A drum that houses a robot's electronics needs a removable top. Heights are from the drum's rim, and places from its axis, with y to the rear.

- The drum's mouth has a radius of 139 mm. Four lugs, level with the rim, have M3 threads at radius 137 mm, 53° and 96° to each side of the front. Two more of the same height, without threads, stand at 84°, one on each side. Each lug is 12 mm wide.
- Behind, it meets a fixed shelf whose edge is at y 70. The shelf's top is level at 15 mm, across x ±96.
- Safety strips hang 23.7 mm above the rim on both sides. The lid must come out to the front beneath them. The arms' leads, soft and 1.8 mm thick, loop under the strips, down to about 13 mm above the rim. The right hand's camera cable, soft and 3.4 mm thick, hangs in a loop outside the right strip, about 135 mm to the side and down to below the rim.
- Leads inside rise 7 mm above the rim near the middle.
- The lugs are on a printed drum, so their places scatter by a few tenths.
- It bears a resting hand.
- Quantity: 50 a year.

The height is set by the way out. The lid's highest place is 15 mm, level with the shelf. It lifts 6 mm to clear the mouth and then passes under the strips with 2.7 mm to spare. The camera's cable hangs in that way, and must first be lifted clear, outside the strip. The arms' leads hang there too, and must be held up flat against the strips, side by side, while the lid passes. That leaves 0.9 mm. The locating lip is therefore only 5 mm deep.

It is sintered in PA12, 3 mm thick, since 50 a year justify no mould. A flat band at the rim takes the screws. From there the top rises as a shallow dome, which stiffens it under a hand and leaves room for the leads. At the rear it steps up to a level strip that continues the shelf, with a 0.4 mm gap.

The lip has 0.3 mm of play in the mouth and is cut away round the lugs. The screw holes are 3.8 mm for M3, because the lugs stand far apart on another print.

The model, in FreeCAD:

```python
"""Lid. Heights are from the ground under the robot, with the drum's rim at 290."""

import math
import FreeCAD as App
import Part
from FreeCAD import Vector

WALL = 3


def polar(r, angle):
    """A place r from the middle, so many degrees round from the front toward +x."""
    return r * math.sin(math.radians(angle)), -r * math.cos(math.radians(angle))


DRUM_TOP_Z = 290
DRUM_MOUTH_R = 139
DRUM_LUGS = (-84, -53, 53, 84)
LID_SCREW_R = 137
ALL_DRUM_LUGS = [a + turn for turn in (0, 180) for a in DRUM_LUGS]
LID_LUGS = (-96, -53, 53, 96)
LID_HOLE_D = 3.8  # wide for M3, as the screws of lid and shelf stand far apart on two prints
LID_R, LID_BAND_R, LID_TOP_Z = 142, 131, 305
PLINTH_Z, PLINTH_Y, PLINTH_HALF, SHELF_Y = LID_TOP_Z, 58, 96, 70  # the level strip at the rear, and where the shelf parts from the lid


def bosses(d, span, spots):
    """Round bosses over a span of heights, at spots given in x and y."""
    return [Part.makeCylinder(d / 2, span[1] - span[0], Vector(x, y, span[0])) for x, y in spots]


def dome(inset):
    """The round part of the top, or with an inset the room under it."""
    top_z = LID_TOP_Z - inset
    rise = LID_TOP_Z - DRUM_TOP_Z - WALL
    r = (LID_BAND_R**2 + rise**2) / (2 * rise)
    half = math.asin(LID_BAND_R / r) / 2
    band = [] if inset else [(LID_R, DRUM_TOP_Z), (LID_R, DRUM_TOP_Z + 2), (LID_R - 1, DRUM_TOP_Z + WALL)]
    outline = [(0, top_z), (0, DRUM_TOP_Z), *band, (LID_BAND_R, top_z - rise)]
    points = [Vector(x, 0, z) for x, z in outline]
    middle = Vector(r * math.sin(half), 0, top_z - r * (1 - math.cos(half)))
    arc = Part.Arc(points[-1], middle, points[0]).toShape()
    profile = Part.Face(Part.Wire(Part.makePolygon(points).Edges + [arc]))
    return profile.revolve(Vector(0, 0, 0), Vector(0, 0, 1), 360)


def plinth(inset):
    """The level part at the rear, or with an inset the room under it."""
    height = PLINTH_Z - inset - DRUM_TOP_Z
    corner = Vector(-PLINTH_HALF + inset, PLINTH_Y + inset, DRUM_TOP_Z)
    block = Part.makeBox(2 * (PLINTH_HALF - inset), 120 - 2 * inset, height, corner)
    block = block.makeFillet(10 - inset, [e for e in block.Edges if e.BoundBox.ZLength > 1])
    return block.common(Part.makeCylinder(LID_R - 1 - inset, height, Vector(0, 0, DRUM_TOP_Z)))


def drum_top():
    """The dome with the level part at its rear, from which lid and shelf are cut."""
    top = dome(0).fuse(plinth(0)).removeSplitter()
    return top.cut(dome(WALL)).cut(plinth(WALL)).removeSplitter()


# the lip in the drum's mouth
lip_z = DRUM_TOP_Z - 5
lip = Part.makeCylinder(DRUM_MOUTH_R - 0.3, 5, Vector(0, 0, lip_z))
lip = lip.cut(Part.makeCylinder(DRUM_MOUTH_R - 2.8, 5, Vector(0, 0, lip_z)))
lip = lip.cut(bosses(18, (lip_z, DRUM_TOP_Z), [polar(LID_SCREW_R, a) for a in ALL_DRUM_LUGS]))

lid = drum_top().fuse(lip).removeSplitter()
lid = lid.cut(Part.makeBox(400, 200, 100, Vector(-200, SHELF_Y - 0.4, 250)))
lid = lid.cut(bosses(LID_HOLE_D, (DRUM_TOP_Z, PLINTH_Z), [polar(LID_SCREW_R, a) for a in LID_LUGS]))

result = lid.removeSplitter()
Part.show(result)
```
